Design the cross member that joins neighbouring legs of a robot's welded stand. The legs are 80 mm square steel tubes with 4 mm walls and 10 mm corner radii, and their facing sides are 220 mm apart. Members sit at two levels; the upper ones also carry the edge of a 17 mm top plate that rests on the legs' ends. When the robot overruns its swivel stop it twists the stand, and each end of a member then sees up to about 1.7 kN m of bending. We need 2,400 a year, for indoor use.

Square tube, 80 × 80 × 4 mm in S235, sawn square to 220 mm, does the job with a single cut. It is the legs' own section, so the stand needs only one stock size, and its sides finish flush with theirs. The upper members then offer the top plate a flat bearing surface.

The section modulus is about 27,000 mm³, so 1.7 kN m gives 1,700,000 / 27,000 = 63 MPa, well under the steel's 235.

The square ends touch the flats of the legs, but at the tube's sides they face the legs' rounded corners, and stand off by 2 mm at the wall's inner face and 10 mm at its outer. The weld must fill these grooves. Welding both ends to the legs shuts the tube. The air inside heats up and would blow through the last bit of weld, so one wall has a 5 mm hole at mid-length to let it out. In the middle it is also far from the ends, where the bending is greatest.

CAD program (build123d, mm):

```python
"""Rail. Its length runs along Z, with the origin at its middle; in the stand it lies level, with the vent's side (-Y) down."""

from collections import namedtuple
from build123d import *

X = Vector(1, 0, 0)
Y = Vector(0, 1, 0)
LEAD = 0.5
PITCH = {3: 0.5, 4: 0.7, 5: 0.8, 6: 1, 8: 1.25, 10: 1.5, 16: 2}
Holes = namedtuple("Holes", "points out d depth kind through head above fine", defaults=("drill", False, None, 0, 0))


def facing(out, origin=(0, 0, 0)):
    across = Y if abs(out.X) > 0.9 else X
    return Plane(origin, across - out * across.dot(out), out)


def thread_pitch(holes):
    return (holes.fine or PITCH.get(holes.d, 1)) if holes.kind == "tap" else 0


TUBE, TUBE_WALL, TUBE_R, LEG_AT = 80, 4, 10, 150
RAIL_L = 2 * LEG_AT - TUBE
TUBE_VENT = Holes([(0, -TUBE / 2, 0)], -Y, 5, TUBE_WALL, through=True)  # lets the air out in welding
ADD = Mode.ADD
CUT = Mode.SUBTRACT


def outline(points, radius=0):
    area = sum(a[0] * b[1] - a[1] * b[0] for a, b in zip(points, [*points[1:], points[0]]))
    with BuildSketch() as sketch:
        Polygon(*(points if area > 0 else points[::-1]), align=None)
        if radius:
            fillet(sketch.vertices(), radius)
    return sketch.sketch


def turned(profile, plane=Plane.XY, mode=ADD):
    """A profile of (radius, height), revolved about the plane's normal."""
    revolve(Plane(plane.origin, plane.x_dir, -plane.y_dir) * outline(profile), Axis(plane.origin, plane.z_dir), mode=mode)


def pilot_drill(holes):
    """The drill that opens these holes: its diameter, and the depth of its full diameter."""
    if holes.kind == "tap":
        return round(holes.d - thread_pitch(holes) + 0.01, 1), holes.depth + (0.5 if holes.through else 3 * thread_pitch(holes))
    if holes.kind == "ream":
        return round(holes.d - (0.2 if holes.d > 4 else 0.1), 1), holes.depth + 1.5
    return holes.d, holes.depth + 0.5 * holes.through


def drill(*sets):
    cutters = []
    for holes in sets:
        r, top, depth = holes.d / 2, holes.above, holes.depth + 0.5 * holes.through
        profile = [(0, top), (r, top)]
        if holes.head:
            profile = [(0, top), (holes.head[0] / 2, top), (holes.head[0] / 2, -holes.head[1]), (r, -holes.head[1])]
        if holes.kind in ("seat", "ream"):
            profile = [(0, top), (r + LEAD, top), (r, top - LEAD)]
        profile.append((r, -depth))
        if holes.through or holes.kind in ("seat", "recess"):
            profile.append((0, -depth))
        else:
            d, full = pilot_drill(holes)
            profile += [(d / 2, -depth), (d / 2, -full)] * (holes.kind != "drill") + [(0, -full - 0.3 * d)]
        with BuildPart(mode=Mode.PRIVATE) as cutter:
            turned(profile)
        cutters += [facing(holes.out, p) * cutter.part.solid() for p in holes.points]
    if cutters:
        add(cutters, mode=CUT)


length = RAIL_L

with BuildPart() as tube:
    with BuildSketch():
        RectangleRounded(TUBE, TUBE, TUBE_R)
        RectangleRounded(TUBE - 2 * TUBE_WALL, TUBE - 2 * TUBE_WALL, TUBE_R - TUBE_WALL, mode=CUT)
    extrude(amount=length / 2, both=True)
    drill(TUBE_VENT)

result = tube.part
```
